Under a robot's carriage, this part holds a reducer, its pulley and two belt idlers. The datum is the pulley's axis; x points to the belt, y runs along it, and heights are below the carriage's underside. The belt's centre must be 85 mm down, 35 mm below the face that carries the wheels. The reducer is 90 mm in diameter, comes down through the carriage, and has a 50 mm pilot and M6 threads at ±27 mm. The idlers' 20 mm pins stand at x 64.6, y ±63, each held by an M10 screw. The carriage has 11 mm holes at (-44, -66), (28, 62) and (76, 0), a round 8 mm pin at (-4, -70), and an 8 mm diamond pin at (80, 32) with its relieved sides in line with the round one. A belt tensioner fills x -69 to -19 beyond y 54. Keep within x -75 to 100 and y ±95. Peak belt pull is 1,120 N; 120 are needed yearly.

The wheels' face has to hang 50 mm below the carriage. A flat plate on loose posts would let the pull, 35 mm further down, rock it. One block 50 mm high, pocketed from above, gives a 20 mm floor with walls that reach the carriage.

The pocket is 92 mm square, 1 mm clear of the reducer on each side. In the floor are the 50 mm pilot bore, four counterbored M6 holes and two pin seats 12 mm deep. Wells of 18 mm diameter from above let a key reach the idlers' M10 screws.

Three M10 threads, 23 mm deep, take the carriage's screws, and two slip-fit holes take its pins, so the drive returns to its place after service. The outline is 150 × 172 mm, with one corner cut back to y 51 for the tensioner.

6061 plate is light on a moving axis and mills quickly from both sides. It is anodised.

CAD program (CadQuery, mm):

```python
"""Crosswise drive plate, drawn where it sits in the robot.

x and y run as in the brief, and z is up. The pulley's axis stands at x = 44, y = -546; the carriage's underside is z = 739.5.
"""

import cadquery as cq

PITCH = {10: 1.5}
CLEAR = {6: 6.6, 10: 11}
CAP_HEAD = {6: 10, 10: 16}  # across
PLATE = 20
LEAD_IN = 0.5
SLIP = 0.02
BELT_8M = dict(back=1.5, idler=100)
BELT_LIFT = 15  # pitch line above the face that carries the anchors
IDLER_BEARING = (20, 42, 12)  # 6004
PIN_SEAT = 12
PILOT_D = 50
REDUCER_D = 90
REDUCER_SCREWS = [(-27, -27), (-27, 27), (27, -27), (27, 27)]
BELT_SQUEEZE = 0.1  # the belt's tension presses its back on the idlers
IDLER_OFF = BELT_8M["back"] + BELT_8M["idler"] / 2 - BELT_SQUEEZE
IDLER_SPREAD = 63
MEMBER_X = (175, 255)
DRIVE_Y, DRIVE_BLOCK = -546, 50
DRIVE_BLOCK_SCREWS = [(0, -612), (72, -484), (120, -546)]
DRIVE_BLOCK_DOWELS = [(40, -616), (124, -514)]

CROSSWISE_SHAFT = (MEMBER_X[0] - BELT_LIFT - 116, DRIVE_Y)
IDLERS = [(MEMBER_X[0] - BELT_LIFT - IDLER_OFF, DRIVE_Y + side * IDLER_SPREAD) for side in (-1, 1)]

top = 739.5
bottom = top - DRIVE_BLOCK
floor = bottom + PLATE

plate = (
    cq.Workplane("XY", origin=(0, 0, bottom))
    .polyline([(-14, -632), (136, -632), (136, -460), (56, -460), (56, -495), (-14, -495)])
    .close()
    .extrude(DRIVE_BLOCK)
    .edges("|Z and (<X or >X or >Y)")
    .fillet(10)
    .edges(cq.selectors.NearestToPointSelector((56, -495, bottom + DRIVE_BLOCK / 2)))
    .fillet(12)
)

# Seats of the idler pins, from below
plate = (
    plate.pushPoints(IDLERS)
    .circle(IDLER_BEARING[0] / 2)
    .cutBlind(PIN_SEAT)
    .faces("<Z")
    .edges("%CIRCLE")
    .filter(lambda e: e.IsClosed())
    .chamfer(LEAD_IN)
    .pushPoints(IDLERS)
    .circle(CLEAR[10] / 2)
    .cutBlind(PLATE)
)

# Way for the reducer, from above
reducer_way = (
    cq.Workplane("XY", origin=(*CROSSWISE_SHAFT, floor))
    .rect(REDUCER_D + 2, REDUCER_D + 2)
    .extrude(DRIVE_BLOCK - PLATE)
    .edges("|Z")
    .fillet(25)
)
plate = plate.cut(reducer_way)

# Seat of the reducer, with its screws counterbored from below
plate = (
    plate.copyWorkplane(cq.Workplane("XY", origin=(*CROSSWISE_SHAFT, bottom)))
    .circle(PILOT_D / 2)
    .cutBlind(PLATE)
    .edges(cq.selectors.NearestToPointSelector((*CROSSWISE_SHAFT, floor)))
    .chamfer(LEAD_IN)
    .pushPoints(REDUCER_SCREWS)
    .circle(CLEAR[6] / 2)
    .cutBlind(PLATE)
    .pushPoints(REDUCER_SCREWS)
    .circle((CAP_HEAD[6] + 1) / 2)
    .cutBlind(7)
)

# Idler screw heads, threads and dowels, from above; a thread's core hole is three pitches deeper
plate = (
    plate.copyWorkplane(cq.Workplane("XY", origin=(0, 0, top)))
    .pushPoints(IDLERS)
    .hole(CAP_HEAD[10] + 2, DRIVE_BLOCK - PLATE)
    .pushPoints(DRIVE_BLOCK_SCREWS)
    .cboreHole(8.5, 10, 23, 23 + 3 * PITCH[10])
    .pushPoints(DRIVE_BLOCK_DOWELS)
    .hole(8 + SLIP, 13)
)

result = plate
```
